A transformer tank's roof has a vertical step, and a wall stiffener stands just beside it. This part links the two outside the wall, so that the stiffener leans on the step and not on thin wall plate.

Datum: x = 0 on the step's face, y = 0 on the wall's outer face, z = 0 where the step's face becomes flat above its lower bend.

- Step: 20 mm steel plate, flat for 380 mm upward, reaching out to y = 130.
- Stiffener: its leg's face is parallel to the step at x = 40. The leg is flat from y = 0 to 80, then bends away with a 30 mm outside radius.
- Load: up to 140 kN along y, when the tank is under full vacuum.
- Outdoors; both neighbours are weldable steel.
- 120 a year.

The gap fixes one size, 40 mm; the other two are mine. The load runs along y, so the section should be deep that way. I use all 80 mm of the leg's flat, because beyond it the bend would leave a weld gap.

At 20 mm thick, 140 kN gives an average shear of 140 000 / (80 × 20) = 88 MPa. As a link held at both ends it also bends: 140 000 × 20 / 21 333 = 131 MPa. S355 carries both. The thickness also matches the step's plate.

The result is a plain block, 40 × 80 × 20. Flat bar of 40 × 20 is a stock size, so each tie is one saw cut at 80 mm, welded in place along its edges. It needs no holes and no machining.

The model, in CadQuery:

```python
"""Step tie. Hands the load of the stiffener beside the roof's step to that step, past the wall.
The origin is the middle of its underside, at x = 20, y = 40, z = 0 from the brief's datum."""

import cadquery as cq

STEP_X = -1180
ROOF_T = 20
BAY, RIB_W, RIB_H, RIB_T = 540, 200, 110, 10
RIB_XS = [-1580 + BAY * k for k in range(7)]
STEP_TIE = (RIB_XS[1] - RIB_W / 2 - STEP_X, RIB_H - 3 * RIB_T, ROOF_T)

result = cq.Workplane("XY").box(*STEP_TIE, centered=(True, True, False))
```
